Design the roof of one battery bay, through which a fan draws 0.065 m³/s of warm air out of the cabinet; the plant room gets hosed down, and 200 roofs are needed a year. Measured from the middle of the frame's top, which is 800 mm wide and 600 mm deep, it rests on four seats 5 mm high, tapped M12, at 378 mm to each side and 260 mm to front and back, presses a foam ring of 712 x 512 mm onto the frame, and stays clear of the shut door, whose rear edge lies 292 mm in front of the middle. On top it takes the fan's feet, held by tapping screws of 5.5 mm at 124 mm sideways and 20 mm front and back, a cable grommet for a 10 mm hole 120 mm in front of the middle, and an impeller with an inlet of 130 mm, which turns 5 mm above the roof and must be out of reach of the standard 12 mm test finger from below. A hood on a neck 290 mm square, bedded on sealant, keeps the water off all of these.

The roof has to let air out, keep water off its foam and guard the impeller. One sheet of 1.5 mm steel is to do all three, laser-cut, folded and powder-coated. It measures 796 x 577 mm, which leaves 3.5 mm to the door.

The front and rear edges turn down by 20 mm. With the sheet's top 6.5 mm over the frame, they hang 13.5 mm below the frame's top, so a jet from front or back cannot strike the foam directly. The sides stay flat, and there a jet can reach the foam through the 5 mm gap; only the foam's squeeze, from 7 mm to 5 mm, keeps the water out.

A plain hole of 130 mm would expose the impeller. I cut fifteen slots instead, 5 mm wide with bars of 3 mm between them. They leave about 8,000 mm² open, so the air passes at 0.065 / 0.0080 = 8 m/s. Nine slots of 10 mm with bars of 4 mm would leave about 9,300 mm² open, and the air would pass at 0.065 / 0.0093 = 7 m/s. They would stop the test finger's 12 mm shank, but its tapered tip would enter by about 10.5 mm, and the impeller turns only 6.5 mm above the sheet's underside: the tip would reach 4 mm too far. The slots of 5 mm stop the tip after about 3 mm, over 3 mm short of the impeller.

The seats take M12 bolts through holes of 13 mm. The fan's screws cut their own thread in four holes of 4.4 mm.

The model, in FreeCAD:

```python
"""Fan roof. The sheet's top is z = 0, 6.5 mm over the frame's top; the front is at -y."""

import math
import FreeCAD as App
import Part
from FreeCAD import Vector

BAY_W = 800
BAY_D = 600
SHEET = 1.5  # frame sections and panels
POST_W = 44
POST_D = 55
RECESS_Y = 25
PILOT = 4.4
CORNER_X, CORNER_Y = (BAY_W - POST_W) / 2, (RECESS_Y + POST_D) / 2
CORNER_THREAD = 12
ROOF_SETBACK, ROOF_RETURN = 11.5, 20
DOOR_W = 796
INLET_D = 130
VENT_W = 5  # the test finger's tip enters by about 3
VENT_PITCH = 8
BRIDGE_SCREWS = [(x, y) for x in (-124, 124) for y in (-20, 20)]
GROMMET_Y = -120
GROMMET_HOLE = 10


def span(size, middle=0):
    return middle - size / 2, middle + size / 2


def row(count, pitch, middle=0):
    return [middle + pitch * (k - (count - 1) / 2) for k in range(count)]


def grid(us, vs):
    return [(u, v) for u in us for v in vs]


def holes(points, d):
    """Cutters through the top sheet."""
    return [Part.makeCylinder(d / 2, 3 * SHEET, Vector(x, y, -2 * SHEET)) for x, y in points]


def slot(x, length, width):
    """Cutter through the top sheet, long in y."""
    r = width / 2
    s = length / 2 - r
    z = -2 * SHEET
    a, b = Vector(x - r, -s, z), Vector(x + r, -s, z)
    c, d = Vector(x + r, s, z), Vector(x - r, s, z)
    outline = Part.Wire([
        Part.Arc(a, Vector(x, -s - r, z), b).toShape(),
        Part.LineSegment(b, c).toShape(),
        Part.Arc(c, Vector(x, s + r, z), d).toShape(),
        Part.LineSegment(d, a).toShape(),
    ])
    return Part.Face(outline).extrude(Vector(0, 0, 3 * SHEET))


def block(length, width, bottom, top, r):
    """Block centred in x and y, its two long top edges rounded."""
    box = Part.makeBox(length, width, top - bottom, Vector(-length / 2, -width / 2, bottom))
    edges = [e for e in box.Edges
             if abs(e.CenterOfMass.z - top) < 0.01 and abs(e.CenterOfMass.x) < 0.01]
    return box.makeFillet(r, edges)


ROOF_BOLTS = grid(span(2 * CORNER_X), span(BAY_D - 2 * CORNER_Y))


def make_roof():
    width = BAY_D - 2 * ROOF_SETBACK
    outside = block(DOOR_W, width, -ROOF_RETURN, 0, 2 * SHEET)
    inside = block(DOOR_W + 2, width - 2 * SHEET, -ROOF_RETURN - 1, -SHEET, SHEET)
    return outside.cut(inside).cut(holes(ROOF_BOLTS, CORNER_THREAD + 1))


cutters = []
for x in row(15, VENT_PITCH):  # slots under the impeller
    cutters.append(slot(x, round(2 * math.sqrt((INLET_D / 2) ** 2 - x * x)), VENT_W))
cutters += holes(BRIDGE_SCREWS, PILOT)
cutters += holes([(0, GROMMET_Y)], GROMMET_HOLE)

result = make_roof().cut(cutters)
Part.show(result)
```
